- Joins a welding torch's clamp to the mounting plate on a robot's flange.
- Datum: flange axis and the plate's outer face; x across, z outward.
- Three screw heads, 10 mm across, stand on the plate at 26 mm radius: at -x and at both sides. The plate reaches x = 33.
- The torch's axis crosses x = 18, z = 132 and leans 40 degrees toward -x.
- The clamp's tail, 21 x 26 mm, needs a seat square to the torch's axis, centred at x = -10, z = 94, facing outward.
- The torch's body is 60 mm across, from 30 to 100 mm behind the crossing point, and must not be touched.
- Torch 1.1 kg; allow 3 g in a stop.
- The torch tip must return to place after refitting.
- 300 a year.

The load is small: 1.1 kg at 3 g is 32 N, a few N m at the foot. What counts is that the seat stays where it is and comes back after a crash. I mill the arm from 6061-T6 plate lying on its side, so one outline cuts the foot, the 40 degree seat and everything between.

From the foot the arm swings out toward +x and then follows the torch, with its near edge 36 mm from the torch's axis and 6 mm clear of the body. It is 20 mm thick there and 24 mm wide, which passes between the two side screws with 9 mm to each head.

The foot is 35 mm long. It has two M6 threads and two 4 mm dowel holes, and the seat has two M5 threads and two more. The dowels set the position and the screws only clamp, so a refitted torch returns to its place.

The model, in CadQuery:

```python
"""Torch arm. z = 0 lies on the flange's axis, 264 mm behind the plate's outer face, so the foot stands at z = 264."""

import math
import cadquery as cq

PITCH = {3: 0.5, 4: 0.7, 5: 0.8, 6: 1, 8: 1.25, 10: 1.5, 12: 1.75, 16: 2, 20: 2.5}
TAP_DRILL = {3: 2.5, 4: 3.3, 5: 4.2, 6: 5, 8: 6.8, 10: 8.5, 12: 10.2, 16: 14, 20: 17.5}
DRILL_POINT = math.tan(math.radians(31))  # of a 118 degree drill, over its radius
SMALL_DOWEL = (4, 10)
SMALL_DEPTH = 5
SENSOR_END = 254
TORCH_PLATE_T = 10
TORCH_ARM_W = 24
TORCH_ARM_SCREWS = [(1, 0), (20, 0)]
TORCH_ARM_FOOT = (-7, 28)
TORCH_ARM_EDGES = (-36, -56)
TORCH_AT = (18, 396)
TORCH_LEAN = 40
CLAMP_T = 22
CLAMP_TAIL_SCREWS = [(-46, -6.5), (-46, 6.5)]
TORCH_ARM_DOWELS = [(10.5, 7.5), (10.5, -7.5)]
CLAMP_DOWELS = [(-51.5, 0), (-40.5, 0)]


def holes(plane, places, section):
    """Holes of one half section."""
    cutter = cq.Workplane("XZ").polyline(section).close().revolve(360, (0, 0, 0), (0, 1, 0)).val()
    return cq.Workplane(plane).pushPoints(places).eachpoint(lambda loc: cutter.moved(loc), useLocalCoordinates=True)


def tap(plane, places, d, depth):
    """Blind threads, drilled two and a half pitches deeper."""
    root, drilled = TAP_DRILL[d] / 2, depth + 2.5 * PITCH[d]
    return holes(plane, places, [(0, 0), (d / 2, 0), (d / 2, -depth), (root, -depth), (root, -drilled), (0, -drilled)])


def pin_hole(plane, places, d, depth):
    """Blind and reamed; it ends in the drill's point."""
    return holes(plane, places, [(0, 0), (d / 2, 0), (d / 2, -depth), (0, -depth - d / 2 * DRILL_POINT)])


# in the flange's frame: z down the torch, -x toward its arm
TORCH = cq.Location((TORCH_AT[0], 0, TORCH_AT[1]), (0, 1, 0), -TORCH_LEAN)
TORCH_ARM_Z = SENSOR_END + TORCH_PLATE_T
CLAMP_SEAT = cq.Plane(TORCH * cq.Location((0, 0, -CLAMP_T / 2)))
FOOT_SEAT = cq.Plane((0, 0, TORCH_ARM_Z), (1, 0, 0), (0, 0, -1))


def on_torch(x, z):
    point = (TORCH * cq.Location((x, 0, z))).toTuple()[0]
    return point[0], point[2]


# a third number rounds the corner
TORCH_ARM = [
    *((x, TORCH_ARM_Z) for x in TORCH_ARM_FOOT),
    (TORCH_ARM_FOOT[1], TORCH_ARM_Z + 12, 8),
    (*on_torch(TORCH_ARM_EDGES[0], -104), 4),
    *(on_torch(x, -CLAMP_T / 2) for x in TORCH_ARM_EDGES),
    (*on_torch(TORCH_ARM_EDGES[1], -70), 8),
    (TORCH_ARM_FOOT[0], TORCH_ARM_Z + 20, 8),
]

arm = cq.Workplane("XZ").polyline([p[:2] for p in TORCH_ARM]).close().extrude(TORCH_ARM_W / 2, both=True)
for p in TORCH_ARM:
    if len(p) > 2:
        arm = arm.edges(cq.selectors.NearestToPointSelector((p[0], 0, p[1]))).fillet(p[2])

arm = (
    arm.cut(tap(FOOT_SEAT, TORCH_ARM_SCREWS, 6, 14))
    .cut(tap(CLAMP_SEAT, CLAMP_TAIL_SCREWS, 5, 11))
    .cut(pin_hole(FOOT_SEAT, TORCH_ARM_DOWELS, SMALL_DOWEL[0], SMALL_DEPTH + 1))
    .cut(pin_hole(CLAMP_SEAT, CLAMP_DOWELS, SMALL_DOWEL[0], SMALL_DEPTH + 1))
)

result = arm
```
